Steel rollers inside a square tube stop an overhead trolley from rocking on its beam. Each roller turns on a cross pin and shows through a window in the tube's top. One of these pieces on either side keeps it in the middle.

- Pin: 12 mm, fixed across the tube.
- The tube's inner walls are 26 mm from the roller's middle plane.
- The roller is 28 mm wide. With the flanges of its bushes (20 mm across, 1 mm thick) it reaches 15 mm each way.
- The window is 32 mm wide, and the roller must not touch its edges.
- The roller must turn freely; side load is slight.
- Dusty hall, no lubrication. Twenty-four a year.

Between bush flange and tube wall there are 11 mm. Left empty, that gap would let the roller wander until it rubbed on the window, which is only 2 mm away. I fill it with a plain sleeve, 10.8 mm long in a tube exactly 52 mm wide inside. The roller can then shift 0.2 mm either way and still turns freely.

A rolled 60 x 4 mm tube can miss that: with 0.6 mm off the outside and 0.4 mm more on each wall, both within the usual tolerances, only 50.6 mm is left inside. With sleeves of 10.8 mm the roller takes 51.6 mm, which is 1 mm too much, and it jams. So the sleeves are turned to suit their tube. It is measured inside at each pin before they are made: take off 30.4 mm, and turn both sleeves to half of what remains, which is 10.1 mm in the narrowest tube. Each pair then stays with its pin. The measured width goes into the program as BAR_INSIDE; the model shows the sleeve for 52 mm.

The bore is 12.2 mm, so the sleeve drops over the pin by hand while the roller is held in the tube. The outside is 18 mm, which gives a 2.9 mm wall and a broad ring for the 20 mm bush flange to run against. It is turned and drilled from C45 bar, with a small lead-in at each end. Zinc plating is enough against rust in a dry hall.

The model, in FreeCAD:

```python
"""Roller spacer."""

import FreeCAD as App
import Part
from FreeCAD import Vector

LEAD_IN = 0.5
END_PLAY = 0.2
BAR_INSIDE = 52  # enter the width measured in the tube at the pin: each pair of sleeves is turned to suit
COUNTER_W = 28
PIN_D = 12
SMALL_BUSH = (12, 14, 12, 20, 1)


def tube_steps(d, bore, start, end):
    return [(d, start, end)], [(bore, start, end)]


ROLLER_SPACER, ROLLER_SPACER_BORE = tube_steps(PIN_D + 6, PIN_D + 0.2, COUNTER_W / 2 + SMALL_BUSH[4], BAR_INSIDE / 2 - END_PLAY)


def spin(points):
    """Revolves (diameter, z) points about Z."""
    half = [Vector(d / 2, 0, z) for d, z in points]
    face = Part.Face(Part.makePolygon(half + half[:1]))
    return face.revolve(Vector(0, 0, 0), Vector(0, 0, 1), 360)


def contour(steps, inside=False):
    """The (diameter, z) points of a row of steps, with a lead-in at both ends."""
    points = [point for d, z0, z1 in steps for point in ((d, z0), (d, z1))]
    (d0, z0), (d1, z1), ease = points[0], points[-1], 2 * LEAD_IN * (1 if inside else -1)
    return [(d0 + ease, z0), (d0, z0 + LEAD_IN), *points[1:-1], (d1, z1 - LEAD_IN), (d1 + ease, z1)]


def turn(steps, bore):
    inner = contour(bore, True)
    return spin([*contour(steps), *inner[::-1]])


spacer = turn(ROLLER_SPACER, ROLLER_SPACER_BORE)

result = spacer
Part.show(result)
```
